This is the front end of a servo motor, joining it to a gearbox and carrying its front bearing. Distances run from the mounting face. Ahead, the gearbox offers a 94 mm bore with 1 mm lead-in, oil inside, and four M10 screws on a 200 mm circle; a 38 × 52 × 7 shaft seal starts at 2.5 mm. Behind, a steel bearing liner, 87.1 mm outside, lies from 3 to 21 mm, with a plate clamped to its rear by four M5 screws on a 108 mm circle, driven from the front because magnets lie behind. The aluminium housing starts at 19 mm, 178 mm across, with a 166 mm register 8 mm deep and four M8 threads, at (46, 81.5) mm and each 90° on, and a 6.2 mm dowel hole at (81.5, 46). The bearing pushes sideways with 7.4 kN at up to 110 °C. Yearly need: 4,000.

Everything here must run true to one axis, so one casting carries pilot, bearing seat and spigot. A356 gravity die casting suits thick sections that hold oil, and 4,000 a year pays for the die. The outside has 1° of draft.

The liner's seat is bored to 87.0 mm, giving 0.1 mm of shrink. A 12 mm web joins the 122 mm hub to the rim, with a cast recess behind it to save metal. The 165.9 mm spigot, 7 mm long, carries an O-ring groove.

The pilot is 10 mm high. Its O-ring groove starts 0.5 mm from the face, and the ring's crown lies beyond the gearbox's 1 mm lead-in. The M8 heads sink into pockets 11.5 mm deep: with a 2 mm washer they stay 1.5 mm below the face, and 7.5 mm of metal remains beneath. Flat seats behind the ears leave 16 mm under the mounting screws.

The part in FreeCAD (millimetres):

```python
"""Flange. Origin in the mounting face."""

import math

import FreeCAD as App
import Part
from FreeCAD import Vector

SPIGOT_PLAY = 0.1  # H8/f8
LEAD_IN = 0.5
DRAFT = 1  # degrees
CLEAR = {3: 3.4, 4: 4.5, 5: 5.5, 6: 6.6, 8: 9}  # holes for screws, ISO 273
HALF = 89
LOBE_R = 7.5
LOBE_S = 46
LOBE_A = HALF - LOBE_R
FRONT_LOBES = [(LOBE_S, LOBE_A), (-LOBE_A, LOBE_S), (-LOBE_S, -LOBE_A), (LOBE_A, -LOBE_S)]
REAR_LOBES = [(LOBE_S, LOBE_A), (-LOBE_S, LOBE_A), (-LOBE_S, -LOBE_A), (LOBE_S, -LOBE_A)]
SIDE_LOBES = [(y, x) for x, y in REAR_LOBES]
DOWEL_D = 6
DOWEL_L = 12
DOWEL_HOLE = DOWEL_L / 2 + 1
FRAME_DOWEL = SIDE_LOBES[0]
FLANGE_T, FLANGE_EDGE = 19, 0.8
EAR_TIP, EAR_R, EAR_SLOPE = 111.5, 15, 15
EAR_SEAT_W, EAR_SEAT_DEEP = 26, 3
MOUNT_PCD, MOUNT_THREAD = 200, 14  # the core hole of 12 clears an M10 screw (ISO 273), the thread takes a jacking tool
PILOT_D, PILOT_H = 94, 10  # j6, for a gearbox's bore with a lead-in 1 long at most, so that the O-ring lies behind it
PILOT_RING_BORE = 90
PILOT_GROOVE_W = 3.3
PILOT_GROOVE_Z = 0.5
HEAD_POCKET_W, HEAD_POCKET_DEEP = 17, 11.5
SPIGOT_D, SPIGOT_BORE, SPIGOT_L = 166, 154, 7
JOINT_GROOVE_W = 2.8
JOINT_GROOVE_DEEP = 1.6
JOINT_GROOVE_AT = 2
FLANGE_HUB_D, FLANGE_WEB = 122, 12
CLIP_ROOM_D, CLIP_ROOM_Z, SEAL_BACK_D = 72, -0.5, 46
SEAL_OD = 52
SEAL_Z = 2.5
FRONT_BEARING = (40, 80, 18, 52.6, 12)
FRONT_BEARING_Z = -21
FRONT_LINER_D = 87
RETAINER_PCD = 108
RETAINER_SINK_D = 10
RETAINER_SINK = 7
AXIS = Vector(0, 0, 1)


def polar(r, angle):
    return r * math.cos(math.radians(angle)), r * math.sin(math.radians(angle))


def circle_of(r, count, start=0):
    return [polar(r, start + 360 / count * k) for k in range(count)]


def lean(height, degrees=DRAFT):
    return height * math.tan(math.radians(degrees))


def drafted(outline, z, length, degrees):
    """An outline on the plane at z, drawn out so far along the axis; it narrows by the draft as it goes."""
    return Part.makeLoft([outline(z), outline(z + length, lean(abs(length), degrees))], True, True)


def cylinders(places, z, d, height):
    return [Part.makeCylinder(d / 2, height, Vector(x, y, z)) for x, y in places]


def four(shape, start=0):
    """Four copies of a shape, a quarter turn apart."""
    return [shape.rotated(Vector(0, 0, 0), AXIS, start + 90 * k) for k in range(4)]


def slot(length, width, height):
    """A slot along x, centred on the origin."""
    r = width / 2
    a = length / 2 - r
    sides = [
        Part.LineSegment(Vector(-a, -r, 0), Vector(a, -r, 0)),
        Part.Arc(Vector(a, -r, 0), Vector(a + r, 0, 0), Vector(a, r, 0)),
        Part.LineSegment(Vector(a, r, 0), Vector(-a, r, 0)),
        Part.Arc(Vector(-a, r, 0), Vector(-a - r, 0, 0), Vector(-a, -r, 0)),
    ]
    return Part.Face(Part.Wire([s.toShape() for s in sides])).extrude(Vector(0, 0, height))


def revolved(*corners):
    """A section revolved about the axis, from (diameter, z) corners."""
    points = [Vector(d / 2, 0, z) for d, z in corners]
    return Part.Face(Part.makePolygon(points + points[:1])).revolve(Vector(0, 0, 0), AXIS, 360)


def flange_outline(z, inset=0):
    slope = math.radians(EAR_SLOPE)
    corner = (EAR_TIP - EAR_R) / math.sqrt(2) + (EAR_R - inset) / (math.cos(slope) + math.sin(slope))
    flat = corner - (HALF - inset - corner) / math.tan(slope)
    edges = []
    for k in range(4):
        turn = App.Rotation(AXIS, 90 * k)
        start = turn.multVec(Vector(HALF - inset, flat, z))
        end = turn.multVec(Vector(flat, HALF - inset, z))
        following = turn.multVec(Vector(-flat, HALF - inset, z))
        x, y = polar(EAR_TIP - EAR_R, 45 + 90 * k)
        ear = Part.makeCircle(EAR_R - inset, Vector(x, y, z), AXIS, 90 * k + EAR_SLOPE, 90 * (k + 1) - EAR_SLOPE)
        edges += [
            Part.makeLine(start, ear.valueAt(ear.FirstParameter)),
            ear,
            Part.makeLine(ear.valueAt(ear.LastParameter), end),
            Part.makeLine(end, following),
        ]
    return Part.Wire(edges)


def spigot_corners(z, way):
    """A spigot with its O-ring groove, from the face at z out to its end and round to its bore."""
    d, floor, near, far = SPIGOT_D - SPIGOT_PLAY, SPIGOT_D - 2 * JOINT_GROOVE_DEEP, JOINT_GROOVE_AT, JOINT_GROOVE_AT + JOINT_GROOVE_W
    corners = [(d, 0), (d, near), (floor, near), (floor, far), (d, far), (d, SPIGOT_L - LEAD_IN), (d - 2 * LEAD_IN, SPIGOT_L), (SPIGOT_BORE, SPIGOT_L)]
    return [(x, z + way * h) for x, h in corners]


def flange_recess():
    """The cast ring between hub and spigot."""
    rim, end = SPIGOT_BORE, -FLANGE_T - SPIGOT_L - 3
    give = 2 * lean(-FLANGE_WEB - end, 3)
    recess = revolved((FLANGE_HUB_D, end), (rim, end), (rim - give, -FLANGE_WEB), (FLANGE_HUB_D + give, -FLANGE_WEB))
    return recess.makeFillet(3, [e for e in recess.Edges if abs(e.CenterOfMass.z + FLANGE_WEB) < 0.01])


FLANGE_BORE = [(FRONT_LINER_D + 2 * LEAD_IN, FRONT_BEARING_Z), (FRONT_LINER_D, FRONT_BEARING_Z + LEAD_IN), (FRONT_LINER_D, FRONT_BEARING_Z + FRONT_BEARING[2]),
               (CLIP_ROOM_D, FRONT_BEARING_Z + FRONT_BEARING[2]), (CLIP_ROOM_D, CLIP_ROOM_Z), (SEAL_BACK_D, CLIP_ROOM_Z), (SEAL_BACK_D, SEAL_Z)]
RETAINER_SCREWS = circle_of(RETAINER_PCD / 2, 4)
SEAL_BORE = [(SEAL_OD, SEAL_Z), (SEAL_OD, PILOT_H - LEAD_IN), (SEAL_OD + 2 * LEAD_IN, PILOT_H)]

groove_top, hub_top = PILOT_GROOVE_Z + PILOT_GROOVE_W, FRONT_BEARING_Z

flange = drafted(flange_outline, -FLANGE_T, FLANGE_T, DRAFT)
flange = flange.makeChamfer(FLANGE_EDGE, [e for e in flange.Edges if e.CenterOfMass.z > -0.01])
pilot = revolved((0, 0), (PILOT_D, 0), (PILOT_D, PILOT_GROOVE_Z), (PILOT_RING_BORE, PILOT_GROOVE_Z), (PILOT_RING_BORE, groove_top), (PILOT_D, groove_top),
                 (PILOT_D, PILOT_H - LEAD_IN), (PILOT_D - 2 * LEAD_IN, PILOT_H), (0, PILOT_H))
spigot = revolved((0, -FLANGE_T), *spigot_corners(-FLANGE_T, -1)[:-1], (FLANGE_HUB_D + 12, -FLANGE_T - SPIGOT_L), (FLANGE_HUB_D + 12, hub_top), (0, hub_top))
flange = flange.fuse(pilot).fuse(spigot).removeSplitter()
flange = flange.cut(flange_recess())
flange = flange.cut(revolved((0, hub_top), *FLANGE_BORE, *SEAL_BORE, (0, PILOT_H)))

# seats for the mounting screws' washers
seat = slot(2 * EAR_SEAT_W, EAR_SEAT_W, EAR_SEAT_DEEP).translated(Vector(HALF + EAR_SEAT_W, 0, -FLANGE_T))
flange = flange.cut(four(seat, 45))

# a pocket in each side for a frame screw's head
pocket = slot(2 * HEAD_POCKET_W, HEAD_POCKET_W, -HEAD_POCKET_DEEP).rotated(Vector(0, 0, 0), AXIS, 90)
pocket = pocket.translated(Vector(LOBE_S, LOBE_A + HEAD_POCKET_W / 2, 0))
flange = flange.cut(four(pocket))

flange = flange.cut(cylinders(FRONT_LOBES, -FLANGE_T, CLEAR[8], FLANGE_T))
flange = flange.cut(cylinders(circle_of(MOUNT_PCD / 2, 4, 45), -FLANGE_T, MOUNT_THREAD, FLANGE_T))
# driven from the front, away from the magnets
flange = flange.cut(cylinders(RETAINER_SCREWS, hub_top, CLEAR[5], -hub_top))
flange = flange.cut(cylinders(RETAINER_SCREWS, -RETAINER_SINK, RETAINER_SINK_D, RETAINER_SINK))
flange = flange.cut(cylinders([FRAME_DOWEL], -FLANGE_T, DOWEL_D, DOWEL_HOLE))

result = flange.removeSplitter()
Part.show(result)
```
